Grass, weeds and the odd stone meet this rotary mower blade, which must cut at least 500 mm wide. It turns at 3,200 rpm, clockwise from above, and its tip may not pass 96.5 m/s. The deck's side walls are 287 mm from the axis. It is clamped under a hub face 80 mm in diameter, which has a spigot 36 mm in diameter and 3.5 mm long, by a washer of the same diameter and an M10 bolt with about 27 kN. Two M8 bolts, 30 mm either side of the axis, drive it; if they shear on a stone, the blade must slip and stay held. The engine gives 14 N m at most. Users sharpen it. One per mower, 1,000 a year.

The speed limit allows a diameter of 576 mm. I take 550 mm: the tip runs at 92 m/s and clears the walls by 12 mm.

The blade must hold an edge and yet not shatter on a stone, so it is 42CrMo4, hardened to 42 HRC. It is laser cut from 4 mm sheet and stays flat, which suits hardening. At 4 mm it is thicker than the spigot is long, so the bolt clamps the blade itself.

Each half weighs about 0.49 kg and pulls outward with 0.49 × 0.131 × 335² = 7,200 N. The 36.3 mm centre hole would leave little of the 56 mm ends' width, so the middle widens to 76 mm: 7,200 / (39.7 × 4) = 45 MPa. Large radii join the two widths.

Each leading edge is ground over 110 mm, at 25° from the top, with a 0.4 mm land. The cutting edge is thus at the bottom, and can be reground.

CAD program (CadQuery, mm):

```python
"""Blade. It lies along y and turns clockwise, seen from above; each leading edge is bevelled from the top."""

import math
import cadquery as cq

FRAME_T = 4
CLEAR = {3: 3.4, 4: 4.5, 6: 6.6, 8: 9, 10: 11}
BLADE_L = 550
BLADE_W = 56
BLADE_MIDDLE_W = 76
BLADE_EDGE_L = 110
BLADE_BEVEL = 25
BLADE_LAND = 0.4
BLADE_SPIGOT_D = 36
BLADE_BOLT = 30

BLADE_TIP = math.sqrt(BLADE_L ** 2 - BLADE_W ** 2) / 2

w, middle, run = BLADE_W / 2, BLADE_MIDDLE_W / 2, (FRAME_T - BLADE_LAND) / math.tan(math.radians(BLADE_BEVEL))
half = [(w, BLADE_TIP), (-w, BLADE_TIP), (-w, 90), (-middle, 40), (-middle, -40), (-w, -90)]

blade = (
    cq.Workplane("XY")
    .polyline(half + [(-x, -y) for x, y in half])
    .close()
    .extrude(FRAME_T)
)

# The corners of the wide middle, then the trailing corner of each tip
blade = blade.edges("|Z").edges(cq.selectors.BoxSelector((-50, -100, -1), (50, 100, FRAME_T + 1))).fillet(40)
blade = blade.edges(
    cq.selectors.NearestToPointSelector((-w, BLADE_TIP, FRAME_T / 2))
    + cq.selectors.NearestToPointSelector((w, -BLADE_TIP, FRAME_T / 2))
).fillet(6)

for s in (1, -1):
    wedge = (
        cq.Workplane("XZ", origin=(0, s * (BLADE_TIP - BLADE_EDGE_L), 0))
        .polyline([(s * w, BLADE_LAND), (s * w, FRAME_T), (s * (w - run), FRAME_T)])
        .close()
        .extrude(-s * BLADE_EDGE_L)
    )
    blade = blade.cut(wedge)

blade = (
    blade.faces(">Z")
    .workplane(origin=(0, 0, FRAME_T))
    .hole(BLADE_SPIGOT_D + 0.3)
    .pushPoints([(0, BLADE_BOLT), (0, -BLADE_BOLT)])
    .hole(CLEAR[8])
)

result = blade
```
